The lid of a chest freezer swings 90 degrees about a rear hinge. This arm joins the lid's right side to the hinge pin and tells two switches where the lid is.

Datum is the hinge axis, with the lid shut. The lid's side tube, steel, starts 52 mm in front of the axis and runs 538 mm forward. It is 15 mm high, and its underside is 5 mm above the axis. The pin takes an M5 screw. Between tube and hinge bush there are 6 mm, and the lid must float a little sideways. Upright, the arm stands in a deck slot 11 mm wide that ends 23 mm behind the axis.

Both switches are centred 34 mm from the axis, and their levers are pressed at the tips: the shut switch's 41 mm from the axis, the open switch's 27 mm. On a line 48 degrees below straight back, the shut switch's lever is 5 mm above the line. The open switch's lever is 5 mm beyond it after 90 degrees. Hinge load: up to 40 N. 100 a year.

One flat profile can be arm, hub and switch finger together, so I laser-cut it from 5 mm S235 and weld it to the lid's tube. Of the 6 mm beside the tube, 1 mm stays free for the float. The deck slot leaves 3 mm on each side.

The bar is 15 mm high, like the tube, and 242 mm long, so 190 mm of it lie along the tube for welding. With 40 N at the hinge, the bending stress at the tube's end is 40 x 52 / (5 x 15² / 6) = 11 MPa. Upright, its rear edge is 20 mm behind the axis, 3 mm short of the slot's end.

The hub is 40 mm across, with a 5.5 mm hole for the pin's screw. From it a 10 mm wide tail points down and back at 48 degrees and ends 47 mm from the axis, past the levers. One edge presses the shut switch, and the other meets the open switch 90 degrees later.

The model, in OpenSCAD:

```openscad
// Lid arm.

$fn = 96;

CLEAR_5 = 5.5;  // clearance hole for an M5 screw
RIM_Z = 840;
LID_AXIS = [620, 841];
LID_TUBE = [30, 15];
GASKET = [12, 6];
ARM_T = 5;
ARM_L = 242;
ARM_HUB = 20;
TAIL_ANGLE = 48;
TAIL_L = 47;
TAIL_W = 10;

function middle(ends) = (ends[0] + ends[1]) / 2;

LID_Z = [RIM_Z + GASKET[1], RIM_Z + GASKET[1] + LID_TUBE[1]];  // its frame

module rounded_rectangle(size, r) {
    offset(r = r)
        square([size[0] - 2 * r, size[1] - 2 * r], center = true);
}

// The arm along the lid's side, about the hinge.
module lid_lever() {
    height = middle(LID_Z) - LID_AXIS[1];
    difference() {
        union() {
            circle(r = ARM_HUB);
            translate([-ARM_L / 2, height])
                rounded_rectangle([ARM_L, LID_TUBE[1]], 3);
        }
        circle(d = CLEAR_5);
    }
}

// the tail that works both lid switches
module tail() {
    rotate(-TAIL_ANGLE)
        translate([(TAIL_L + 5) / 2, 0])
            rounded_rectangle([TAIL_L - 5, TAIL_W], 1);
}

rotate([90, 0, 90])
    linear_extrude(height = ARM_T)
        union() {
            lid_lever();
            tail();
        }
```
